We need shelves for the electronics inside a robot's rear cover, one on the left and one on the right: 120 a year. Positions are x forward from the robot's middle and y outward from its centre plane.

The cover's side wall is at y 363, its back panel at x -434, with a 16 mm inside radius between them. Both sides have a warning lamp on two M5 screws at x -383 and -303, y 350.

- Right: an electronics box on four M5 mounts at x -406 and -94, y 200 and 322. Its cable glands hang down as far out as y 184.
- Left: a radio on M5 screws at x -335 and -265, y 295, and a gas detector at x -185 and -115, y 285. A valve actuator fills x -342 to -242, out to y 240, and passes through the shelf's level.

The heaviest load is the box, about 3 kg, shaken by driving over rubble. Spray gets in.

Left and right carry different units, but their holes don't clash. One plate with all ten 5.5 mm holes therefore serves both sides if it is turned over, and there is only one part to cut and stock.

It is flat 2.28 mm S235, laser-cut, welded along the cover's wall and painted. With 3 kg on it, a flat sheet held along its long outer edge will do, and it needs no folds that would stop it being turned over.

The plate measures 349 x 175 mm. Its inner edge is at y 188, so the box's glands hang past it with 4 mm to spare. A notch 124 mm long and 62 mm deep goes round the valve actuator, with at least 10 mm of room; on the right it simply stays empty. The outer rear corner has the cover's 16 mm radius, so the plate lies close to the wall for welding.

The part in FreeCAD (millimetres):

```python
"""Shelf."""

import math
import FreeCAD as App
import Part
from FreeCAD import Vector

SKIN_T = 1.9
PANEL_T = 2.28
CLEAR = {3: 3.4, 4: 4.5, 5: 5.5, 6: 6.6, 8: 9, 10: 11, 12: 13.5, 16: 17.5}
BODY_HALF = 365
BODY_REAR = -436
BODY_CORNER = 16
BODY_IN = BODY_HALF - SKIN_T
LAMP_SLOT, SIDE_LAMP_FEET = (-343, 342), (-40, 40)
SHELF_Z = 312
SHELF_TOP = SHELF_Z + PANEL_T
BOX = (-250, -230)
BOX_MOUNTS = [(a * 156, y) for a in (-1, 1) for y in (-92, 30)]
RADIO, DETECTOR, UNIT_FEET = (-300, 295), (-150, 285), [(-35, 0), (35, 0)]


def around(centre, spots):
    return [(centre[0] + u, centre[1] + v) for u, v in spots]


def outline(points, z):
    """A face through (x, y) corners at height z. A third number rounds the corner."""
    corners = []
    for before, corner, after in zip([points[-1], *points], points, [*points[1:], points[0]]):
        p, size = Vector(corner[0], corner[1], z), corner[2] if len(corner) > 2 else 0
        if size == 0:
            corners.append((p, None, p))
            continue
        a = (Vector(before[0], before[1], z) - p).normalize()
        b = (Vector(after[0], after[1], z) - p).normalize()
        half = a.getAngle(b) / 2
        back = size / math.tan(half)
        crown = p + (a + b).normalize() * (size * (1 / math.sin(half) - 1))
        corners.append((p + a * back, crown, p + b * back))
    edges = []
    for (start, crown, end), following in zip(corners, corners[1:] + corners[:1]):
        if crown is not None:
            edges.append(Part.Arc(start, crown, end).toShape())
        edges.append(Part.LineSegment(end, following[0]).toShape())
    return Part.Face(Part.Wire(edges))


def prism(points, start, end):
    """Extrudes an outline from one height to another."""
    return outline(points, start).extrude(Vector(0, 0, end - start))


def holes(shape, spots, diameter, start, end):
    """Cuts round holes from one height to another."""
    return shape.cut([Part.makeCylinder(diameter / 2, end - start + 2, Vector(x, y, start - 1)) for x, y in spots])


def make_shelf():
    """The right shelf, in its place in the robot: y is negative here, and z is the height above the ground. The left one is the same, turned over, and the valve's actuator stands in its notch."""
    shelf = prism([(BODY_REAR + PANEL_T, -BODY_IN, BODY_CORNER), (-85, -BODY_IN), (-85, -188, 8), (-228, -188, 4), (-228, -250, 8), (-352, -250, 8), (-352, -188, 4),
                   (BODY_REAR + PANEL_T, -188)], SHELF_Z, SHELF_TOP)
    shelf = holes(shelf, [(LAMP_SLOT[0] + u, 13 - BODY_IN) for u in SIDE_LAMP_FEET] + [(x, -y) for c in (RADIO, DETECTOR) for x, y in around(c, UNIT_FEET)], CLEAR[5], SHELF_Z, SHELF_TOP)
    shelf = holes(shelf, around(BOX, BOX_MOUNTS), CLEAR[5], SHELF_Z, SHELF_TOP)
    return shelf


result = make_shelf()
Part.show(result)
```
